The robot's electronics need a removable cover that people may lean on: 30 N from a hand, anywhere. It lies on a printed shell 200 mm wide with 2 mm walls. Take y = 0 at the cover's rear edge and x = 0 on the centre line; the shell's front is at y −208, with outer corners of radius 10. Two cross walls, 2.4 mm thick, stand at y −152 and 0, level with the side walls.

M2.5 cap screws go into inserts 3 mm below the wall tops, at (±94, −4) and (±52, −202). Over each insert the shell is bored clear to 7.7 mm, which notches the rear cross wall. No head may stand proud. A thin upright panel stands right behind the rear edge and leans on it. Leads come to within 9 mm of the wall tops from below, and a switch at one side wall, y −31 to −10, within 3.5; a table passes 14 mm above them. Indoor use, 50 a year.

A flat cover with ribs, printed in PA12 powder, show face down, then painted. The plate is 2 mm thick and ends straight at y 0 to hold the panel behind it.

The hand sets the deep ribs: one across and two lengthwise, 2 mm thick and 8 mm deep, which stays above the leads until a hand leans on it. If one lengthwise rib with 20 mm of plate takes all 30 N in the middle of its 150 mm span, it sees about 22 MPa, roughly half of what PA12 bears. It also sags about 3 mm (at 1700 MPa), more than the 1 mm it has over the leads. So leads that cross under the deep ribs must be tied down at least 12 mm below the wall tops before the cover goes on.

The screws stand up to 246 mm apart, and two prints of that size may differ by some 0.7 mm. So the screws don't locate the cover. A shallow frame of ribs does, with 0.3 mm of play to side walls and cross walls. The holes are 3.3 mm for M2.5, in bosses that reach down to the inserts, with counterbores 5.3 mm wide and 2.6 mm deep that hide the heads.

CAD program (CadQuery, mm):

```python
"""Deck: the cover. z counts from the ground; the wall tops are at 58, the cover's face at 60."""

import cadquery as cq

BODY_W = 200
BODY_FRONT = -208
FRONT_R = 10
WALL = 2
INNER_X = BODY_W / 2 - WALL
DECK_Z = 60
PLAY = 0.3  # between prints that locate each other
RIB = 1.6
RIB_H = 3
BULKHEAD_Y = (-152, 0)
BULKHEAD_T = 2.4
DECK_RIB_X = 33
DECK_RIB = (2, 8)
POST_D = 8
DECK_SCREWS = [(s * x, y) for x, y in ((94, -4), (52, -202)) for s in (1, -1)]
SINK = 2.6  # counterbore of the M2.5 cap screws
SINK_D = 5.3  # its diameter, which leaves the head no less room than the hole leaves the shank
COVER_HOLE = 3.3  # for the M2.5 screws: 0.4 all round takes up the scatter of two large prints


def sunk_bosses(body, points, top):
    """Bosses under a lid with counterbored holes for M2.5 cap screws."""
    bosses = (
        cq.Workplane("XY", origin=(0, 0, top - WALL))
        .pushPoints(points)
        .circle((POST_D - 3 * PLAY) / 2)
        .extrude(-RIB_H)
    )
    return (
        body.union(bosses)
        .faces(">Z")
        .workplane(origin=(0, 0, top))
        .pushPoints(points)
        .cboreHole(COVER_HOLE, SINK_D, SINK)
    )


front, rear = BULKHEAD_Y[0] + BULKHEAD_T / 2 + PLAY, BULKHEAD_Y[1] - BULKHEAD_T / 2 - PLAY

deck = (
    cq.Workplane("XY", origin=(0, BODY_FRONT, DECK_Z - WALL))
    .box(BODY_W, -BODY_FRONT, WALL, centered=(True, False, False))
    .edges("|Z and <Y")
    .fillet(FRONT_R)
)

underside = (0, (front + rear) / 2, DECK_Z - WALL)

# a frame of ribs locates it between walls and bulkheads
frame = (
    cq.Workplane("XY", origin=underside)
    .rect(2 * (INNER_X - PLAY), rear - front)
    .rect(2 * (INNER_X - PLAY - RIB), rear - front - 2 * RIB)
    .extrude(PLAY - RIB_H)
)

# deep ribs bear a hand
ribs = (
    cq.Workplane("XY", origin=underside)
    .rect(2 * (INNER_X - PLAY), DECK_RIB[0])
    .extrude(-DECK_RIB[1])
    .pushPoints([(DECK_RIB_X, 0), (-DECK_RIB_X, 0)])
    .rect(DECK_RIB[0], rear - front)
    .extrude(-DECK_RIB[1])
)

result = sunk_bosses(deck.union(frame).union(ribs), DECK_SCREWS, DECK_Z)
```
